This small gear takes the output shaft's rotation to a multiturn encoder, and also carries the shaft's own magnet. Heights count from the shaft's rear shoulder.

The shaft ends in a stub 5 mm in diameter and 5 long, with a flat 2 mm from the axis. Two wheels in glass-filled PBT, with 18 and 19 teeth, module 1, 20°, mesh at 17.5 and 18 mm centres. Their teeth lie from 0.5 to 3.5. A fixed plate with a 10 mm hole on the axis spans 3.9 to 5.9. The magnet, 6 x 2.5, must end at 7.8, under its sensor.

The load is only the wheels' friction, at 100 rpm, near 65 °C at worst. The angle between gear and shaft must never change. Yearly need: 1,000.

The centre distances fix 17 teeth at module 1. With next to no load, a moulded gear is enough. PA6 runs well dry against the wheels' glass-filled PBT.

The teeth are 3 wide, level with the wheels', on a 0.5 mm foot. Above them a 9 mm hub passes through the plate's 10 mm hole. It has 1° of draft, and an 0.8 mm fillet at its root.

The bore follows the stub and its flat with 0.05 mm a side for adhesive. The flat sets the angle and the bond takes out the play. A 0.3 mm chamfer at the mouth leads the gear on.

The hub's top has a 6.1 mm pocket, 2.5 deep, into which the magnet is bonded. It starts at 5.3, so the magnet stays clear of the 5 mm stub. About 1.4 mm of wall remains round it.

The model, in CadQuery:

```python
"""Encoder driver."""

import math
import cadquery as cq

LEAD = 0.3  # lead-in of bores and shaft ends
ENCODER_DRIVER = (1, 17, 0, 0.15)  # module, teeth, shift, backlash
PRESSURE_ANGLE = 20
GLUE_GAP = 0.1  # play of the bonded seats


def tip_d(module, teeth, shift):
    return module * (teeth + 2 + 2 * shift)


def polar(p, distance, angle):
    return p[0] + distance * math.cos(math.radians(angle)), p[1] + distance * math.sin(math.radians(angle))


STUB_D = 5
STUB_FLAT = 2
ENCODER_FOOT, ENCODER_TEETH_W, ENCODER_HIGH, ENCODER_HUB_D, ENCODER_HUB_R = 0.5, 3, 7.8, 9, 0.8
MAGNET_D, MAGNET_T = 6, 2.5  # magnetised across
DRAFT = 1


def rims(part, d, z):
    """The circular edges of a turned piece at this diameter and level."""
    return part.edges("%CIRCLE").filter(lambda e: abs(e.radius() - d / 2) < 1e-4 and abs(e.Center().z - z) < 1e-4)


def toothed(module, teeth, shift, backlash):
    """The outline of an involute gear, with a tooth on +x."""
    alpha = math.radians(PRESSURE_ANGLE)
    pitch_r, tip_r = module * teeth / 2, tip_d(module, teeth, shift) / 2
    base_r, root_r = pitch_r * math.cos(alpha), tip_r - 2.25 * module
    thickness = module * (math.pi / 2 + 2 * shift * math.tan(alpha)) - backlash

    def half(r):  # half the angle that a tooth takes at this radius
        angle = math.acos(min(base_r / r, 1))
        return math.degrees(thickness / (2 * pitch_r) + math.tan(alpha) - alpha - math.tan(angle) + angle)

    root_fillet = 0.3 * module
    start_r = max(base_r, root_r + root_fillet)
    radii = [start_r + (tip_r - start_r) * (k / 4) ** 1.5 for k in range(5)]
    flank = [
        (root_r, half(root_r) + math.degrees(0.8 * root_fillet / root_r)),
        (root_r + 0.35 * root_fillet, half(root_r + root_fillet) + math.degrees(0.3 * root_fillet / root_r)),
    ]
    flank += [(r, half(r)) for r in radii]
    pitch = 360 / teeth
    outline = cq.Workplane("XY").moveTo(*polar((0, 0), root_r, -flank[0][1]))
    for middle in (k * pitch for k in range(teeth)):
        rising = [polar((0, 0), r, middle - a) for r, a in flank]
        falling = [polar((0, 0), r, middle + a) for r, a in reversed(flank)]
        outline = (
            outline.spline(rising[1:], includeCurrent=True)
            .threePointArc(polar((0, 0), tip_r, middle), falling[0])
            .spline(falling[1:], includeCurrent=True)
            .threePointArc(
                polar((0, 0), root_r, middle + pitch / 2),
                polar((0, 0), root_r, middle + pitch - flank[0][1]),
            )
        )
    return outline.close()


def encoder_gear(module, teeth, shift, backlash):
    """A gear with a hub, into which its magnet is bonded."""
    teeth_top = ENCODER_FOOT + ENCODER_TEETH_W
    foot = cq.Workplane("XY").circle(ENCODER_HUB_D / 2).extrude(ENCODER_FOOT)
    rim = toothed(module, teeth, shift, backlash).extrude(ENCODER_TEETH_W).translate((0, 0, ENCODER_FOOT))
    hub = (
        cq.Workplane("XY", origin=(0, 0, teeth_top))
        .circle(ENCODER_HUB_D / 2)
        .extrude(ENCODER_HIGH - teeth_top, taper=DRAFT)
    )
    blank = foot.union(rim).union(hub)
    blank = rims(blank, ENCODER_HUB_D, teeth_top).fillet(ENCODER_HUB_R)
    blank = rims(blank, ENCODER_HUB_D, ENCODER_FOOT).fillet(ENCODER_HUB_R / 2)
    blank = blank.faces(">Z").workplane(origin=(0, 0, ENCODER_HIGH)).hole(MAGNET_D + GLUE_GAP, MAGNET_T)
    return rims(blank, MAGNET_D + GLUE_GAP, ENCODER_HIGH).chamfer(LEAD)


bore_r = (STUB_D + GLUE_GAP) / 2
flat_x = STUB_FLAT + GLUE_GAP / 2
flat_y = math.sqrt(bore_r**2 - flat_x**2)
bore = (
    cq.Workplane("XY")
    .moveTo(flat_x, flat_y)
    .threePointArc((-bore_r, 0), (flat_x, -flat_y))
    .close()
    .extrude(ENCODER_HIGH)
)

gear = encoder_gear(*ENCODER_DRIVER).cut(bore)
gear = gear.newObject(gear.faces("<Z").val().innerWires()[0].Edges()).chamfer(LEAD)

result = gear
```
